Oil is poured into the crankcase of a small model engine through this pipe, which leaves the case sideways and turns upright; 300 are needed a year. It sits for good in a 6.1 mm hole in a vertical brass cover 1.2 mm thick, ending flush with the cover's inner face. A vented cap closes the upright mouth: its M4 thread reaches 5.2 mm below the mouth, and its knob is 8.8 mm across and turned by the fingertips. Hot oil mist passes through, and the only load is the hand tightening of the cap.

The job is a right-angled passage with a thread at one end and a solder joint at the other. I cast it in brass by the investment process, since a bent outside would waste bar, and brass solders readily to the cover.

The pipe is 6 mm in diameter, which leaves the 0.1 mm solder gap. The bend is a plain ball, tight enough for two straight 3.3 mm drillings to meet in it, so no core is needed. The upright drilling is also the M4 tapping size. It is threaded for 6.4 mm, so the cap seats before its thread runs out, and 1 mm of wall remains outside the thread.

The mouth's axis stands 12 mm from the cover's inner face. That leaves 6.4 mm between knob and cover for a fingertip. The mouth is 7.5 mm above the horizontal axis.

The part in CadQuery (millimetres):

```python
"""Filler elbow."""

import cadquery as cq

PITCH = 0.7  # M4
CASE_X = 23.5
ELBOW_D, ELBOW_X, ELBOW_H = 6, 35.5, 7.5

run = CASE_X - ELBOW_X
bore_d = 3.3
tap_d, tap_depth = 4, ELBOW_H - 1.1
pilot_d = tap_d - PITCH
pilot_depth = tap_depth + 1.5 * PITCH + 0.05

# A pipe that comes along x to the origin, and rises from there.
pipe = (
    cq.Workplane("XY")
    .sphere(ELBOW_D / 2)  # a tight bend, so that two straight drillings meet in it
    .union(cq.Workplane("YZ").circle(ELBOW_D / 2).extrude(run))
    .union(cq.Workplane("XY").circle(ELBOW_D / 2).extrude(ELBOW_H))
)

# blind holes end in the drill's point
bore = (
    cq.Workplane("XZ")
    .polyline([(run, 0), (run, bore_d / 2), (0, bore_d / 2), (0.3 * bore_d, 0)])
    .close()
    .revolve(360, (0, 0, 0), (1, 0, 0))
)
tapped = (
    cq.Workplane("XZ")
    .polyline([
        (0, ELBOW_H),
        (tap_d / 2, ELBOW_H),
        (tap_d / 2, ELBOW_H - tap_depth),
        (pilot_d / 2, ELBOW_H - tap_depth),
        (pilot_d / 2, ELBOW_H - pilot_depth),
        (0, ELBOW_H - pilot_depth - 0.3 * pilot_d),
    ])
    .close()
    .revolve(360, (0, 0, 0), (0, 1, 0))
)

result = pipe.cut(bore).cut(tapped)
```
